A robot's gripper hangs its four finger links between two parallel plates, 16 mm apart. This is the plate on the screw-head side. With x from the gripper's axis and z from its mounting face:

- The palm's top is at z = 18. Two lugs on it, x = 31 to 58 each side and up to z = 34, fill the gap; M5 screws pass at x = ±38 and ±51, z = 26.
- Link pins, 8 mm, are held fast in both plates at x = ±44 and ±76, z = 55.
- A sliding nut travels between z = 33 and 77 on the axis. Its tongue, 19.9 mm wide, reaches 2.2 mm beyond the gap and must be guided.
- An inner pin carries up to 2.3 kN, shared by both plates.
- Keep the end of the arm light.

Outdoors, 40 a year.

Half of 2.3 kN on an 8 mm pin in 6.35 mm of plate is 23 MPa, so the thickness isn't set by the pins. It is set by the groove: 2.5 mm deep for the tongue, it leaves 3.85 mm behind. I use 7075-T6, which holds pressed pins well for its weight.

The outline is laser-cut. It starts 0.5 mm above the palm, so that the plate seats on the lugs and not on its edge, widens round the outer pins and ends at z = 72. There is a slotted window on the axis, 13 mm wide. It is narrower than the 20 mm groove, so the groove's flanks stay whole.

The groove is milled, and the pin holes are reamed in a jig to 7.97 mm for a press fit, since their spacing decides whether the fingers stay parallel. The screw holes are plain, 5.1 mm.

The part in build123d (millimetres):

```python
"""Palm plate, drawn flat: x is the brief's x, y is the brief's z. Its own z runs through the thickness from the middle, with the groove on the -z face, toward the nut."""

from math import atan2, degrees, hypot
from build123d import *

DOWEL_PRESS = 0.03
PALM = (116, 72, 18)
PALM_T = 6.35
PALM_SCREWS = [(x, 26) for x in (-51, -38, 38, 51)]
INNER_PIVOT, OUTER_PIVOT, PIVOT_Z = 44, 76, 55
PIN_D = 8
TONGUE = (20, 2.5)
SCREW_TOP = 87


def spots(points, z=0, down=False):
    """Places on a level face, each with its z axis out of the metal."""
    return [Location((x, y, z), (180 * down, 0, 0)) for x, y in points]


def figure(points):
    """A polygon; a third number rounds that corner."""
    turn = sum(a[0] * b[1] - a[1] * b[0] for a, b in zip(points, [*points[1:], points[0]]))
    with BuildSketch(mode=Mode.PRIVATE) as shape:
        Polygon(*[p[:2] for p in (points if turn > 0 else points[::-1])], align=None)
        for x, y, r in (p for p in points if len(p) > 2):
            fillet(shape.vertices().sort_by_distance((x, y, 0))[0], r)
    return shape.sketch


def both_sides(points):
    return [*points, *((-p[0], *p[1:]) for p in points[::-1])]


def prism(points, z0, z1, plane=Plane.XY, mode=Mode.ADD):
    extrude(plane.offset(z0) * figure(points), z1 - z0, dir=plane.z_dir, mode=mode)


def brick(x, y, z, mode=Mode.ADD):
    """A block between pairs of coordinates; a single number is a centred size."""
    spans = [s if isinstance(s, tuple) else (-s / 2, s / 2) for s in (x, y, z)]
    with Locations(tuple(sum(s) / 2 for s in spans)):
        Box(*(abs(s[1] - s[0]) for s in spans), mode=mode)


def drill(places, d, depth):
    with Locations(*places):
        Cylinder(d / 2, depth, align=(Align.CENTER, Align.CENTER, Align.MAX), mode=Mode.SUBTRACT)


def slot(a, b, width, z0, z1, plane=Plane.XY, mode=Mode.SUBTRACT):
    with BuildSketch(plane.offset(z0), mode=Mode.PRIVATE) as shape:
        with Locations(((a[0] + b[0]) / 2, (a[1] + b[1]) / 2)):
            SlotCenterToCenter(hypot(b[0] - a[0], b[1] - a[1]), width, rotation=degrees(atan2(b[1] - a[1], b[0] - a[0])))
    extrude(shape.sketch, z1 - z0, dir=plane.z_dir, mode=mode)


CUT = Mode.SUBTRACT
screw_hole = 5.1
inside = -1

with BuildPart() as plate:
    prism(both_sides([(58, PALM[2] + 0.5, 4), (96, PIVOT_Z - 2, 6), (86, PIVOT_Z + 13, 10), (22, PIVOT_Z + 17, 10)]), -PALM_T / 2, PALM_T / 2)
    slot((0, 34), (0, 54), 13, -PALM_T / 2, PALM_T / 2)
    brick(TONGUE[0], (0, SCREW_TOP), (inside * (PALM_T / 2 - TONGUE[1]), inside * PALM_T), CUT)
    drill(spots([(s * x, PIVOT_Z) for s in (-1, 1) for x in (INNER_PIVOT, OUTER_PIVOT)], PALM_T / 2), PIN_D - DOWEL_PRESS, PALM_T)
    drill(spots(PALM_SCREWS, PALM_T / 2), screw_hole, PALM_T)

result = plate.part
```
